This is the backbone of a small prosthetic hand. x runs from the wrist's axis toward the back of the hand, y across, and depths count down from the wrist plate.
- Wrist plate: four M3 screws at x -1 and 8, y ±14.
- Four finger drives, 12.6 mm wide, with flat backs at x 6. Their knuckles are at y ±27.75, depth 88, fanned 3 degrees, and y ±9.25, depth 90, fanned 1 degree. Each has M2.5 threads 29.5 and 35.5 mm above its knuckle.
- Thumb bracket: foot 9 mm wide at x 4, y -16.1, M2.5 at depths 14.8 and 24.
- Circuit board: underside at x 9.8, M2 at y ±23.5, depth 31.5, and y ±18, depth 59.5.
- Cover screws, M2.5: y 0, depths 31.5 and 57.

It takes 500 N along the hand, and 152 N lengthwise or crosswise at the knuckles. We build 100 a year.

Crosswise, 152 N at 90 mm gives 13.7 N m at the wrist plate. The screws there are only 9 mm apart in x, so two of them see at most 13,700 / (2 x 9) = 760 N. M3 carries that, in threads 7 mm deep at the back and 6.2 mm at the front, where they run right through the foot. The two legs end in feet 16 mm deep, which spread the moment over the plate.

Below the feet the body is a 6.5 mm plate. The drives sit in grooves 12.7 mm wide, so the groove walls and not the screws keep the two middle drives at their fan angle. The outer two grooves run out at the plate's edge. An outer drive has only its inner wall, and must be held against it while its screws are tightened. Only 2.5 mm is left under a groove, but full-depth ribs stand between them. The thumb bracket has a shallower seat with 4.5 mm behind it. Four small bosses lift the board 1.3 mm clear.

I mill it from 7075-T6, from both faces, with the foot threads made in a jig. For 100 pieces a casting tool would not pay, and cast alloy would be weaker in these thin floors.

The part in FreeCAD (millimetres):

```python
"""Chassis. z points up, and the face under the wrist plate, where depths start, is at z = -17."""

import math
import FreeCAD as App
import Part
from FreeCAD import Vector

METRIC = {2: (0.4, 1.6, 2.2, 4.6), 2.5: (0.45, 2.05, 2.7, 5.8), 3: (0.5, 2.5, 3.2, 6.9), 4: (0.7, 3.3, 4.3, 9.2)}
POINT = 140
SPIGOT_Z = (-13, -8.8)
PLATE_T = 4
WRIST_THREAD = 7
COVER_SCREWS = [(0, -48.5), (0, -74)]
CHASSIS_X, GROOVE_X, BRACKET_SEAT_X, BOSS_X, BOSS_D = (2, 8.5), 6, 4, 9.8, 4.4
CHASSIS_END = -82.5
LEG_X, LEG_END, LEG_FILLET, LEG_Y, LEG_W, LEG_SCREW_X = (-4.5, 11.5), (-23.2, -27), 2.3, 14, 7, (-1, 8)
BOARD_SCREWS = [(-23.5, -48.5), (23.5, -48.5), (-18, -76.5), (18, -76.5)]  # y, z
KNUCKLE_X = 2
FINGERS = {"index": (-27.75, -105, -3), "middle": (-9.25, -107, -1), "ring": (9.25, -107, 1), "little": (27.75, -105, 3)}
BARREL_W = 12.6
BARREL_TOP = 53
MOUNT_Z = (29.5, 35.5)
SWING_AT = (-19, -16.1, -44)
HUB_Z = (4.1, 12.9)
LUG_T = 4
FOOT_W = 9
FOOT_SCREWS = (3, 12.2)

HUB_MID = sum(HUB_Z) / 2
BRACKET_Z = (HUB_Z[0] - 0.1 - LUG_T, HUB_Z[1] + 0.1 + LUG_T)
PLATE_Z = SPIGOT_Z[0] - PLATE_T
LEG_SCREWS = [(x, y) for x in LEG_SCREW_X for y in (-LEG_Y, LEG_Y)]
KNUCKLES = [App.Placement(Vector(KNUCKLE_X, y, z), App.Rotation(Vector(1, 0, 0), fan)) for y, z, fan in FINGERS.values()]


def at(place, x=0, y=0, z=0):
    p = place.multVec(Vector(x, y, z))
    return [p.x, p.y, p.z]


DRIVE_SCREWS = [at(k, z=z)[1:] for k in KNUCKLES for z in MOUNT_Z]
BRACKET_SCREWS = [(SWING_AT[1], SWING_AT[2] + z) for z in FOOT_SCREWS]


def outline(corners):
    """A face through corners (x, y) or (x, y, radius)."""
    points, ends = [Vector(c[0], c[1], 0) for c in corners], []
    for k, corner in enumerate(corners):
        p, r = points[k], corner[2] if len(corner) > 2 else 0
        if not r:
            ends.append((p, p, p))
            continue
        a = (points[k - 1] - p).normalize()
        b = (points[(k + 1) % len(points)] - p).normalize()
        half = a.getAngle(b) / 2
        back = r / math.tan(half)
        ends.append((p + a * back, p + (a + b).normalize() * (r / math.sin(half) - r), p + b * back))
    edges = []
    for arc, after in zip(ends, ends[1:] + ends[:1]):
        if (arc[0] - arc[2]).Length > 1e-6:
            edges.append(Part.Arc(*arc).toShape())
        if (arc[2] - after[0]).Length > 1e-6:
            edges.append(Part.LineSegment(arc[2], after[0]).toShape())
    return Part.Face(Part.Wire(edges))


def across(face, width, y=0):
    """A side view (x, z) extruded across y."""
    solid = face.extrude(Vector(0, 0, width))
    solid.Placement = App.Placement(Vector(0, y + width / 2, 0), App.Rotation(Vector(1, 0, 0), 90))
    return solid


def edgewise(face, x0, x1):
    """A view (y, z) extruded from x0 to x1."""
    solid = face.extrude(Vector(0, 0, x1 - x0))
    solid.Placement = App.Placement(Vector(x0, 0, 0), App.Rotation(Vector(1, 1, 1), 120))
    return solid


def oblong(x0, x1, y0, y1, r=0):
    return outline([(x0, y0, r), (x1, y0, r), (x1, y1, r), (x0, y1, r)])


def centred(w, h, r=0, x=0, y=0):
    return oblong(x - w / 2, x + w / 2, y - h / 2, y + h / 2, r)


def hole(d, start, along, depth, point=0, sink=0):
    """The tool for a hole, with a drill's point or a 90 degree countersink if asked."""
    start, along = Vector(*start), Vector(*along)
    tool = Part.makeCylinder(d / 2, depth, start, along)
    if point:
        tip = d / 2 / math.tan(math.radians(point / 2))
        tool = tool.fuse(Part.makeCone(d / 2, 0, tip, start + along * depth, along))
    if sink:
        tool = tool.fuse(Part.makeCone(sink / 2, d / 2, (sink - d) / 2, start, along))
    return tool


def tapped(d, start, along, depth):
    """The tool for a blind thread, and its tap drill 1.6 pitches deeper."""
    drill = hole(METRIC[d][1], start, along, depth + 1.6 * METRIC[d][0], point=POINT)
    return drill.fuse(hole(d, start, along, depth))


def countersunk(d, start, along, depth):
    return hole(METRIC[d][2], start, along, depth, sink=METRIC[d][3])


def chassis_outline():
    inner, outer = LEG_Y - LEG_W / 2, LEG_Y + LEG_W / 2
    half = [(13, CHASSIS_END, 3), (19, CHASSIS_END + 2.2, 3.3), (31.2, CHASSIS_END + 2.2, 2), (29, -44, 6), (23, -28, 3),
            (outer, -25, 3.3), (outer, PLATE_Z), (inner, PLATE_Z), (inner, -23.5, 3.3), (3, -29.6, 3.3)]
    return outline(half + [(-c[0], *c[1:]) for c in half[::-1]])


def chassis_side():
    (front, back), (toe, heel) = CHASSIS_X, LEG_X
    return outline([(front, CHASSIS_END - 1), (back, CHASSIS_END - 1), (back, LEG_END[1], LEG_FILLET), (heel, LEG_END[1]), (heel, 0),
                    (toe, 0), (toe, LEG_END[0]), (front, LEG_END[0], LEG_FILLET)])


def chassis_window():
    return oblong(-7, 16, -45, -34, 3.5)


def chassis_grooves():
    """Seats of the four drive housings and of the thumb bracket, each up to its floor. Ribs stand between them."""
    grooves = []
    for y, z, fan in FINGERS.values():
        seat = edgewise(oblong(-BARREL_W / 2 - 0.05, BARREL_W / 2 + 0.05, 18, BARREL_TOP + 2.7, 2.5), LEG_X[0], GROOVE_X)
        seat.rotate(Vector(0, 0, 0), Vector(1, 0, 0), fan)
        seat.translate(Vector(0, y, z))
        grooves.append(seat)
    thumb = centred(FOOT_W + 0.1, BRACKET_Z[1] - BRACKET_Z[0] + 5.2, 2.5, SWING_AT[1], SWING_AT[2] + HUB_MID)
    return grooves + [edgewise(thumb, LEG_X[0], BRACKET_SEAT_X)]


chassis = edgewise(chassis_outline(), LEG_X[0] - 1, LEG_X[1] + 1)
chassis = chassis.common(across(chassis_side(), 80))
for y, z in BOARD_SCREWS:
    chassis = chassis.fuse(Part.makeCylinder(BOSS_D / 2, BOSS_X - CHASSIS_X[1], Vector(CHASSIS_X[1], y, z), Vector(1, 0, 0)))
    chassis = chassis.cut(hole(2, (BOSS_X, y, z), (-1, 0, 0), 9))
chassis = chassis.cut(edgewise(chassis_window(), *LEG_X))
for groove in chassis_grooves():
    chassis = chassis.cut(groove)
for y, z in DRIVE_SCREWS + BRACKET_SCREWS:
    chassis = chassis.cut(countersunk(2.5, (CHASSIS_X[1], y, z), (-1, 0, 0), 5))
for y, z in COVER_SCREWS:
    chassis = chassis.cut(hole(METRIC[2.5][2], (CHASSIS_X[1], y, z), (-1, 0, 0), 8))
for x, y in LEG_SCREWS:
    chassis = chassis.cut(tapped(3, (x, y, PLATE_Z), (0, 0, -1), WRIST_THREAD))

result = chassis.removeSplitter()
Part.show(result)
```
